A hospital robot backs on to a dock, whose sprung contacts press on two level conductors on its rear door. Design that conductor; both poles use the same piece.

- Current 3 A at 48 V, several dockings a day.
- The two poles lie 16 mm apart, centre to centre, one above the other. Keep at least 4 mm of air between them.
- The door's flat area is 96 mm long.
- Two metal sleeves pass through the door, 6 mm outside and 3.2 mm bore, 70 mm apart and flush with its face; one of them carries the current. An M3 screw runs through each and must clamp the conductor on it.
- Nothing may stand out where the dock's contacts slide.
- Rooms are fogged with dilute peroxide and hypochlorous acid.
- 400 pieces a year.

The piece must carry a small current, take rubbing and stay clean in disinfectant fog. Phosphor bronze conducts well enough and wears slowly; 5 µm of nickel protects its surface.

It is a plain strip 90 × 10 × 2 mm, laser cut, so 400 a year need no press tool. At 10 mm high it leaves 6 mm of air to the other pole, and at 90 mm long it ends 3 mm inside each end of the flat. The ends are fully round, so no corner catches a contact or a cleaning cloth.

Two 3.4 mm holes, 70 mm apart, are countersunk to 6.72 mm for M3 heads. The countersink is (6.72 − 3.4)/2 = 1.66 mm deep, which the 2 mm sheet just holds, so the heads lie flush. Tumbling takes off the cut edge before plating.

The model, in CadQuery:

```python
"""Charging strip."""

import cadquery as cq

CLEAR = {3: 3.4, 4: 4.5, 5: 5.5, 6: 6.6, 8: 9, 10: 10.5}
HEADS = {  # across, high, key
    "ISO4762": {3: (5.5, 3, 2.5), 4: (7, 4, 3), 5: (8.5, 5, 4), 6: (10, 6, 5)},
    "ISO7380": {3: (5.7, 1.65, 2), 4: (7.6, 2.2, 2.5), 5: (9.5, 2.75, 3), 8: (14, 4.4, 5)},
    "ISO10642": {3: (6.72, 1.86, 2), 4: (8.96, 2.48, 2.5), 5: (11.2, 3.1, 3)},
    "TAPPING": {3.5: (6.6, 2.9, 2.5), 4.8: (9.1, 3.9, 3)},
}
CONTACT = (90, 10, 2)
CONTACT_HOLES = 70

strip = (
    cq.Workplane("XY")
    .slot2D(*CONTACT[:2])
    .extrude(CONTACT[2])
    .faces(">Z")
    .workplane(origin=(0, 0, CONTACT[2]))
    .rarray(CONTACT_HOLES, 1, 2, 1)
    .cskHole(CLEAR[3], HEADS["ISO10642"][3][0], 90)
)

result = strip
```
